Oil comes back to a hydraulic tank full of air bubbles and should lose them before the pump draws it in again. This wall stands between return and outlet. The same part also goes into the machine's fuel tank.

- Tank inside: 392 mm wide, 892 mm long, 680 mm high, welded from steel.
- The return ends in the middle of the tank, near the floor. The outlet is in one end wall, 80 mm above the floor. The wall stands 130 mm from the middle toward the outlet.
- Flow up to 300 l/min. Lowest working level 500 mm.
- The only drain is in the floor on the return's side, and both sides must empty through it.
- The machine travels and slews, so the oil surges.
- 12 a year.

The wall makes the oil climb. It is 360 mm high, so at the lowest level a stream 140 mm deep and 392 mm wide passes over it: 0.005 m³/s / 0.055 m² = 0.09 m/s. That brings the bubbles near the surface, while the outlet draws from below. Behind the wall, on 312 x 392 mm, the oil sinks toward it at 0.005 m³/s / 0.122 m² = 0.04 m/s. In oil of 46 mm²/s a bubble of 2 mm rises about as fast, so larger ones get out. One of 1 mm rises at only 0.01 m/s: at full flow it is drawn in again, and it gets out only at a quarter of that flow. The wall sheds the coarse air, not the fine.

So the wall alone does not meet the need. The oil tank must also get a screen of fine wire mesh, with openings of about 0.2 mm, that slopes at 30° from the wall's top down to the outlet's end wall. Over 312 mm it falls by 180 mm, so it ends 180 mm above the floor, clear of the outlet. The oil sinks through it, while small bubbles stay on top, join and rise as larger ones. How much of the fine air it holds back must be tried at full flow.

It fills the tank's full width and is welded to the floor and both sides, which also holds it against surging oil.

The lower corners are cut off by 40 mm. These two openings, 1,600 mm² together, let the outlet's side drain. They are too small to be a short cut: the full flow would have to pass them at 3 m/s. The part is cut from the same kind of 4 mm S235 sheet that suits a welded tank, with no bends.

The part in build123d (millimetres):

```python
"""Tank baffle."""

import re
from functools import cache
from build123d import *

TANK = (400, 900, 680)
TANK_T = 4
BAFFLE_H = 360
S355 = "structural steel S355"
S235 = "mild steel S235"
WHITE = "#f1efe6 paint"
GREY = "#8d9094 paint"
pieces = {}


def listed(function, entry):
    name = re.sub(r" m(\d)", r" M\1", function.__name__[5:].replace("_", " ").capitalize())
    pieces[name] = entry
    return cache(function)


def made(material=S355, finish=WHITE):
    return lambda function: listed(function, {"folder": function.__name__[5:], "material": material, "finish": finish})


@made(S235, GREY)
def make_tank_baffle():
    """Returning oil sheds its coarse air as it passes over it to the outlet; its corners let the tank drain."""
    with BuildPart() as part:
        with BuildSketch() as plate:
            Rectangle(TANK[0] - 2 * TANK_T, BAFFLE_H, align=(Align.CENTER, Align.MIN))
            chamfer(plate.vertices().group_by(Axis.Y)[0], 40)
        extrude(amount=TANK_T)
    return part.part


result = make_tank_baffle()
```
